Wanted: one phase coil for a reactor, 45 turns, 36 A continuous at 50 Hz.

Datum: the bobbin's axis at mid-height.
- Wound on a bobbin with 99.5 mm between its flanges. Former and duct sticks give an opening of 40 x 90 mm.
- The next coils stand 70 mm to either side; keep at least 5 mm between them. Depth up to 115 mm.
- Supply lead: rises through a 16 mm slot in the upper flange at the front centre, then runs forward, lying flat. It ends 72 mm in front of the axis, 53 mm up.
- Capacitor lead: runs forward at the bottom, on edge. It ends 93 mm in front, 46 mm down.
- Copper lugs with 12 mm wide tongues are brazed flat on both ends.
- Loss at most 25 W hot. Insulation for 130 °C, damp air, 100 Hz vibration.

One lead leaves at the top and the other at the bottom, so the number of layers must be odd. Three layers of 15 turns give the 45.

Enamelled copper strip, 5 x 3.15 mm, packs better than round wire and gives a flat face for brazing. On a helix, 15 turns need 16 pitches; at 5.4 mm that is 86.4 mm, inside the 99.5 available. The section is 15.2 mm² and the mean turn 276 mm, so 12.4 m of strip has about 18.7 mΩ hot and loses 24.2 W.

Three layers with 0.3 mm paper between them build up 11 mm. The coil is then 62 x 112 mm outside, with 8 mm to its neighbour. The opening's corners have an 11 mm radius, well over the strip's thickness, to spare the enamel.

The supply lead turns forward on a 4.7 mm radius. Varnish bonds the turns against vibration and damp; the stripped lead ends are covered with adhesive-lined heat-shrink tube once the lugs are brazed on.

The supply lead sets the strip's width. It must first bend edgewise out of the top turn, at two widths' radius to spare the enamel. Between its forward turn and the lower flange 98.3 mm is free. Strip of 5.6 x 3 mm at a pitch of 6.1 mm would lose less, but needs 11.2 + 97.6 = 108.8 mm, over 10 mm too much. The 5 x 3.15 mm strip needs 10 + 86.4 = 96.4 mm, which fits. The winding therefore sits low on the bobbin, with 12 mm left under the upper flange for the bend.

The model, in CadQuery:

```python
"""Coil."""

import cadquery as cq

FORMER_W = 40
FORMER_D = 74
STRIP_W, STRIP_T, STRIP_R = 5, 3.15, 0.8
LAYERS = 3
RINGS, TURN_PITCH, TURN_R = 16, 5.4, 1.2  # the turns lie level instead of on a helix
COIL_H = RINGS * TURN_PITCH
STICK_D = 8
EYE_D, EYE_R, BUILD = FORMER_D + 2 * STICK_D, 11, 11
PAPER_T = 0.3  # aramid paper between the layers
LAYER_T = (BUILD - (LAYERS - 1) * PAPER_T) / LAYERS
COIL_W, COIL_D, COIL_R = FORMER_W + 2 * BUILD, EYE_D + 2 * BUILD, EYE_R + BUILD
RISER, LEAD_BEND = (EYE_D + LAYER_T) / 2, 1.5 * STRIP_T
START_Z, FINISH_Z = 53.3, -45.75  # the middles of the leads
COIL_MID = FINISH_Z + (COIL_H - TURN_PITCH) / 2  # the winding sits low, to leave the start lead two widths' radius for its edgewise bend
START_REACH, FINISH_REACH = 88, 109  # from the bobbin's axis to the lug's hole
LAP_AT = 16


def rounded_rect(width, height, radius):
    return cq.Sketch().rect(width, height).vertices().fillet(radius)


def make_layer_paper(layer):
    """It lies on that layer, and stops a turn short of the end where the strip crosses to the next."""
    plane = cq.Workplane("XY", origin=(0, 0, COIL_MID + TURN_PITCH / 2 * (1 if layer % 2 else -1)))
    out = layer * (LAYER_T + PAPER_T)
    outside, inside = (
        plane.placeSketch(rounded_rect(FORMER_W + 2 * grown, EYE_D + 2 * grown, EYE_R + grown))
        .extrude((COIL_H - TURN_PITCH) / 2, both=True)
        for grown in (out, out - PAPER_T)
    )
    return outside.cut(inside)


def make_inner_paper():
    return make_layer_paper(1)


def make_outer_paper():
    return make_layer_paper(2)


papers = [make_inner_paper(), make_outer_paper()]

turn = (
    cq.Workplane("XY")
    .box(COIL_W, COIL_D, TURN_PITCH)
    .edges("|Z")
    .fillet(COIL_R)
    .faces("|Z")
    .edges()
    .fillet(TURN_R)
)

coil = turn.translate((0, 0, FINISH_Z))
for i in range(1, RINGS):
    coil = coil.union(turn.translate((0, 0, FINISH_Z + i * TURN_PITCH)))

coil = coil.cut(cq.Workplane("XY", origin=(0, 0, COIL_MID)).box(FORMER_W, EYE_D, COIL_H).edges("|Z").fillet(EYE_R))
for paper in papers:
    coil = coil.cut(paper)

# Start lead: up from the inner layer, then forward, lying flat
# Its edgewise bend out of the first turn isn't drawn; the strip rises straight from that turn
root = COIL_MID + COIL_H / 2 - TURN_PITCH
start_path = (
    cq.Workplane("YZ")
    .moveTo(-RISER, root)
    .lineTo(-RISER, START_Z - LEAD_BEND)
    .tangentArcPoint((-RISER - LEAD_BEND, START_Z), relative=False)
    .lineTo(LAP_AT - START_REACH, START_Z)
)
start_lead = (
    cq.Workplane("XY", origin=(0, -RISER, root))
    .placeSketch(rounded_rect(STRIP_W, STRIP_T, STRIP_R))
    .sweep(start_path)
)

# Finish lead: forward from the last turn, on edge; its bend out of the turn is drawn square
finish_lead = (
    cq.Workplane("XZ", origin=(0, -(COIL_D / 2 - STRIP_T), FINISH_Z))
    .placeSketch(rounded_rect(STRIP_T, STRIP_W, STRIP_R))
    .extrude(FINISH_REACH - LAP_AT - COIL_D / 2 + STRIP_T)
)

result = coil.union(start_lead).union(finish_lead)
```
